- The top of a 24 cm robot floor wiper, and the one piece that changes colour between orders.
- Positions run from the robot's centre at floor level, y to the front, z up.
- It sits on a black body: a ledge at z 60 near radius 100, and at the rear a deck at z 54.5 out to radius 120.
- That body has four cups of 5.9 mm, floors at z 53, at (±45, 78) and (±84, −46), with 3 mm holes for screws from below.
- A lens of 25.8 × 10.8 mm shows at (0, 68). Its flange, top at z 52.7, has holes at (±19, 68).
- Two pillars from the base end at z 60.5, at (±30, −12). The drive reaches z 56.
- Two 1.2 mm wires run to the lamp, and a tug must not reach their solder.
- A hand presses with 50 N. Furniture clears 75 mm.
- Yearly need: 60,000.

Colour changes call for a resin that takes pigment and a polish, so I mould the cover in ABS, 1.5 mm thick. The mould parts at the foot of the rear tabs, and its core rises under the round skirt.

The top is at z 65, 10 mm inside the furniture limit. The centre panel is sunk 2.5 mm, which puts its underside at z 61. Under a hand near the middle it bends 0.5 mm and then rests on the two pillars. A fine groove runs round the panel, and three tabs reach the rim at the rear.

Four 5.5 mm posts drop into the body's cups. Their pilots take 2.6 mm tapping screws from below, so no screw shows.

The lamp window leaves 0.2 mm round the lens. Two more posts bear on the lens's flange, so the lens is trapped and needs no glue. A slotted fork under the panel grips the wires and takes any pull before the solder does.

CAD program (CadQuery, mm):

```python
"""Cover."""

from math import atan2, degrees, radians, tan
import cadquery as cq

WALL = 1.5
RIB = 1.0
DRAFT = 1
FINE_DRAFT = 0.6  # ribs, bosses and bores
SHUT_DRAFT = 2.5  # where the mould's halves shut on each other
PLAY = 0.2  # between mouldings that lie in each other
LEAD_IN = 0.3
PILOT_D = 2.05
BOSS_D = 5.5
RADIUS = 120
RIM_Z = 54.5
LEDGE_Z = 60
NOTCH_ANGLE, NOTCH_R, NOTCH_W, NOTCH_FLARE, NOTCH_Z = 26.5, 89.5, 23, 28, 45
FAR = 150  # cutters reach this far from the centre
TOP_Z = 65
SKIRT_R, CROWN_R = 100, 95.5
TAB_R, TAB_DROP, TAB_FLAT_R = 111, 1, 97
WING_ANGLE = 22  # the wings end this far behind the cross axis
LAND = 0.6  # blunts the cover's lower edges
PANEL_W, PANEL_DEPTH, PANEL_BEVEL = 145, 2.5, 3.5
PANEL_CORNER_Y, PANEL_END_Y = -53.5, -76.5
PANEL_Z = TOP_Z - PANEL_DEPTH
PAD_W, PAD_START_Y, PAD_DRAFT = 50, -46, 15
GROOVE_W, GROOVE_DEPTH = 1.0, 0.5
GROOVE = [(20, -81.5), (80, -53), (80, 41), (66, 53)]  # its right half
LAMP_Y = 68
LENS_L = 26
LENS_W = 11
LENS_WALL, LENS_FOOT_Z = 1.2, 51.5
LAMP_SCREWS = [(-19, 0), (19, 0)]
POSTS = [(-45, 78), (45, 78), (-84, -46), (84, -46)]  # cover to upper body
POST_Z = 53
COVER_FORK = (34, 57, 90)
FORK_W, FORK_H, FORK_SLOT, FORK_SLOT_L = 7, 12, 1.2, 6  # the slot narrows, and grips the wires


def slope(angle):
    return tan(radians(angle))


def mitre(t, rise, run):
    """How far the corner between a level face and a bevel moves along that face when both move in by t."""
    return t * tan(atan2(rise, run) / 2)


def mirrored(half):
    """A closed outline from its right half."""
    return [*half, *((-x, y) for x, y in reversed(half))]


def outline(points, grow=0):
    sketch = cq.Workplane("XY").polyline(points).close()
    return sketch.offset2D(grow, "intersection") if grow else sketch


def oblong(length, width):
    return cq.Workplane("XY").rect(length, width)


def prism(sketch, root, tip, draft=DRAFT):
    """The sketch at height root, narrowing by the draft toward height tip."""
    part = sketch.extrude(abs(tip - root), taper=draft)
    if tip < root:
        part = part.mirror("XY")
    return part.translate((0, 0, root))


def turned(points):
    """A profile of (radius, height) points, revolved about z."""
    return cq.Workplane("XZ").polyline(points).close().revolve(360, (0, 0, 0), (0, 1, 0))


def peg(d, tip, root, draft=FINE_DRAFT):
    """A boss or a cored hole: d across at height tip, widening toward height root."""
    return turned([(0, tip), (d / 2, tip), (d / 2 + abs(root - tip) * slope(draft), root), (0, root)])


def pilot(mouth, end):
    """The drafted pilot hole of a tapping screw, PILOT_D across at half its depth."""
    flare = (end - mouth) / 2 * slope(FINE_DRAFT)
    r = PILOT_D / 2
    return turned([(0, mouth), (r + flare + LEAD_IN, mouth), (r + flare, mouth + LEAD_IN), (r - flare, end), (0, end)])


def notches(t):
    """The two rear notches, grown by t."""
    half = [(NOTCH_W / 2 + (FAR - NOTCH_R) * slope(NOTCH_FLARE), -FAR), (NOTCH_W / 2, -NOTCH_R)]
    notch = prism(outline(mirrored(half), t), TOP_Z, NOTCH_Z - t, SHUT_DRAFT)
    return [notch.rotate((0, 0, 0), (0, 0, 1), side * NOTCH_ANGLE) for side in (-1, 1)]


def wing_sector(grow):
    """The rear sector, in which the cover reaches out to the rim."""
    edge_y = -FAR * slope(WING_ANGLE)
    return outline([(0, 0), (-FAR, edge_y), (-FAR, -FAR), (FAR, -FAR), (FAR, edge_y)], grow)


def panel(t):
    """The sunk shield of the cover with its rising pad, grown by t."""
    shift = mitre(t, PANEL_DEPTH, PANEL_BEVEL)
    half = [(PAD_W / 2, PANEL_END_Y), (PANEL_W / 2, PANEL_CORNER_Y), (PANEL_W / 2, FAR)]
    pad = (
        cq.Workplane("YZ")
        .polyline([(PAD_START_Y, PANEL_Z - t), (PANEL_END_Y + 1, TOP_Z - t), (-NOTCH_R, TOP_Z - t), (-NOTCH_R, PANEL_Z - t)])
        .close()
        .extrude(PAD_W, both=True)
        .intersect(prism(oblong(PAD_W - 2 * t, 2 * FAR), PANEL_Z - t, TOP_Z, PAD_DRAFT))
    )
    shield = prism(outline(mirrored(half), shift), TOP_Z - t, PANEL_Z - t, degrees(atan2(PANEL_BEVEL, PANEL_DEPTH)))
    return shield.cut(pad)


def cover_skin(t):
    """The cover as one solid, moved in by t and then open below."""
    shift = mitre(t, 1, 1)  # skirt and tabs are bevelled at about 45 degrees
    tabs = (
        cq.Workplane("XZ")
        .moveTo(0, TOP_Z - t)
        .lineTo(TAB_FLAT_R, TOP_Z - t)
        .tangentArcPoint((TAB_R - shift, TOP_Z - TAB_DROP - t), relative=False)
        .lineTo(RADIUS - t, RIM_Z + LAND - shift)
        .lineTo(RADIUS - t, RIM_Z - t)
        .lineTo(0, RIM_Z - t)
        .close()
        .revolve(360, (0, 0, 0), (0, 1, 0))
        .intersect(prism(wing_sector(-t), RIM_Z - t, TOP_Z + 1, SHUT_DRAFT))
    )
    skin = turned([(0, LEDGE_Z - t), (SKIRT_R - t, LEDGE_Z - t), (SKIRT_R - t, LEDGE_Z + LAND - shift), (CROWN_R - shift, TOP_Z - t), (0, TOP_Z - t)])
    skin = skin.union(tabs)
    for cutter in [*notches(t), panel(t)]:
        skin = skin.cut(cutter)
    return skin


def skirt_room():
    """The room under the round part of the cover, in which the upper body's ledge lies."""
    room = peg(2 * SKIRT_R, LEDGE_Z, RIM_Z - WALL, SHUT_DRAFT)
    for notch in notches(WALL):
        room = room.cut(notch)
    return room


def fork(root, tip):
    """A slotted post, hanging from root, into which a pair of wires is pressed."""
    return (
        prism(oblong(FORK_W, RIB + PLAY), root, tip, FINE_DRAFT)
        .cut(prism(oblong(FORK_SLOT, 2 * WALL), tip, tip + FORK_SLOT_L))
        .cut(prism(oblong(FORK_SLOT + 4 * LEAD_IN, 4 * WALL), tip, tip + 1, 35))  # lead-in
    )


cover = cover_skin(0).cut(cover_skin(WALL)).cut(skirt_room())

# fine groove round the panel
groove = (
    outline(mirrored(GROOVE), GROOVE_W / 2)
    .extrude(-GROOVE_DEPTH)
    .cut(outline(mirrored(GROOVE), -GROOVE_W / 2).extrude(-GROOVE_DEPTH))
)
cover = cover.cut(groove.translate((0, 0, TOP_Z)))

lamp_posts = [(x, LAMP_Y + y, LENS_FOOT_Z + LENS_WALL) for x, y in LAMP_SCREWS]
for x, y, tip in [*((x, y, POST_Z) for x, y in POSTS), *lamp_posts]:  # screw posts
    root = (PANEL_Z if abs(x) < PANEL_W / 2 else TOP_Z) - WALL
    cover = cover.union(peg(BOSS_D, tip, root + GROOVE_DEPTH).translate((x, y, 0)))
    cover = cover.cut(pilot(tip, root).translate((x, y, 0)))

# takes the wires' pull off the lamp board
cover = cover.union(
    fork(PANEL_Z - WALL, PANEL_Z - WALL - FORK_H)
    .rotate((0, 0, 0), (0, 0, 1), COVER_FORK[2])
    .translate((*COVER_FORK[:2], 0))
)

# lamp window
window = (
    cq.Workplane("XY", origin=(0, LAMP_Y, PANEL_Z))
    .slot2D(LENS_L + PLAY, LENS_W + PLAY)
    .extrude(-WALL)
)
result = cover.cut(window)
```
